The plunger of a normally closed gas valve needs a lower end that carries the sealing pad, centres two flat springs and clamps their hubs to the armature. Going up from the lower spring's underside, two 0.2 mm springs with 8.00 mm bores enclose a 14 mm spacer, and the armature begins at 14.4 mm with an 8 mm bore 3.5 mm deep, then an M5 thread to 14 mm depth; the springs' slots come within 5.6 mm of the axis, and the armature, 23.5 mm long, has 0.35 mm of room around it. Going down, a raised seat of 3.8 to 5.5 mm diameter lies 2.9 mm away, and a 1.5 mm thick rubber pad, moulded into the part, must sink 0.1 mm onto it under 12.7 N; 3,000 a year work in dry gas at 5 bar and -10 to 60 °C, where nothing may rust.

How straight the plunger hangs depends on the stem's fit. At 7.97 mm it has 0.03 mm of play in the springs. At the armature's far end that grows to 0.015 + 0.03 x 23.5 / 14.2 = 0.065 mm, well inside the 0.35 mm of room.

The plain stem is 17.5 mm long. It enters the armature's bore by 3.1 mm and ends short of its floor, so tightening the M5 thread clamps the spring hubs.

The head is 11 mm across, 0.1 mm clear of the springs' slots. Its 3 mm height sinks the pad 0.1 mm onto a seat 2.9 mm away. The pad's pocket widens from 7.2 to 7.8 mm, which covers the seat with 0.85 mm to spare and keys the rubber in.

Two flats, 10 mm apart, take a spanner. They stop 0.8 mm below the clamping face, which stays fully round. The part is turned from 316, which does not rust.

The model, in OpenSCAD:

```openscad
// Poppet. Its stem centres both flat springs and clamps their hubs to the armature.

$fn = 96;

EDGE = 0.3;
PAD_D = 7.2;
PAD_ROOT_D = 7.8;
PAD_T = 1.5;
HUB_D = 11;
POPPET_H = 3;
POPPET_FLATS = 10;
FLATS_H = 2.2;
STEM_D = 7.97;
STEM_PLAIN = 17.5;
STEM_L = 25.5;
M5_RELIEF_D = 3.8;
M5_RELIEF_L = 1.5;
EPS = 0.01;

// Half section of a round piece, as [diameter, z] points.
module section(points) {
    polygon([for (p = points) [p[0] / 2, p[1]]]);
}

POPPET_OUTSIDE = [
    [M5_RELIEF_D, STEM_L],
    [5, STEM_L - 0.6],
    [5, STEM_PLAIN + M5_RELIEF_L],
    [M5_RELIEF_D, STEM_PLAIN + M5_RELIEF_L],
    [M5_RELIEF_D, STEM_PLAIN],
    [STEM_D - 2 * EDGE, STEM_PLAIN],
    [STEM_D, STEM_PLAIN - EDGE],
    [STEM_D, 0],
    [HUB_D, 0],
    [HUB_D, -POPPET_H]
];
PAD_DOVETAIL = [[PAD_D, -POPPET_H], [PAD_ROOT_D, PAD_T - POPPET_H]];

module poppet() {
    difference() {
        rotate_extrude()
            section(concat([[0, STEM_L]], POPPET_OUTSIDE, PAD_DOVETAIL, [[0, PAD_T - POPPET_H]]));
        for (side = [0, 180])
            rotate([0, 0, side])
                translate([-HUB_D / 2, POPPET_FLATS / 2, -POPPET_H - EPS])
                    cube([HUB_D, HUB_D, FLATS_H + EPS]);
    }
}

poppet();
```
